Below the 1,200 mm faceplate of a welding turntable, a fixed wall must keep spatter, grinding dust and fingers from the gear. Heights are from the underside of the guard's floor; radii are from the table's axis.

- The floor is a 3 mm steel disc, 1,173.7 mm across, which carries the wall.
- The plate's rim turns 65.4 mm up. Inside radius 578 the plate steps down to 55.4 mm.
- Slot floors turn with the plate, out to radius 577.4.
- Under load the rim may sag by 1.7 mm, an estimate still to be tested. It must not touch.
- The slit may be 6 mm at most. Moving edges behind it that could catch a finger must then lie at least 10 mm from its mouth (ISO 13857).
- A grease pipe, 15.9 mm across, passes out radially, 17.4 mm up.
- A hand may pull the wall upward with 250 N.
- Make 60 a year.

Hot spatter lands here, so the wall is steel. A laser-cut strip of 3.04 mm S235 is rolled to a ring, butt-welded, and welded to the floor. At 60 a year this needs no tool of its own.

The band is 60 mm high, which leaves a slit of 5.4 mm under the rim, or 3.7 mm at the estimated sag. Its top edge stands 4.6 mm above the plate's lower face just inside it. Dust that enters the slit must therefore climb over the edge, between band and step.

The outside is 1,180 mm. The rim overhangs it by 10 mm, and the slot floors pass 12.6 mm behind the slit's mouth, against the 10 mm asked. The inside is 1,173.9 mm, so the floor drops in with 0.1 mm all round for welding.

Standing on edge, the band also stiffens the floor's thin rim against a pull. One 16.2 mm hole lets the grease pipe through.

The model, in build123d:

```python
"""Guard band."""

from build123d import *

PLATE_T = 15.88
SIDE_H = 542
DECK_T = 31.75
DECK_Z = PLATE_T + SIDE_H
DECK_TOP = DECK_Z + DECK_T
GUARD_D, GUARD_H, GUARD_T = 1180, 60, 3.04
PIPE_HOLE = 16.2
PIPE_Z = 607
CUT = Mode.SUBTRACT


def circles(diameter, places=((0, 0),), plane=Plane.XY):
    with BuildSketch(plane) as sketch:
        with Locations(*places):
            Circle(diameter / 2)
    return sketch.sketch


with BuildPart() as piece:
    with BuildSketch():
        Circle(GUARD_D / 2)
        Circle(GUARD_D / 2 - GUARD_T, mode=CUT)
    extrude(amount=GUARD_H)
    extrude(circles(PIPE_HOLE, [(0, PIPE_Z - DECK_TOP)], Plane.YZ), GUARD_D, mode=CUT)  # for the grease pipe

result = piece.part
```
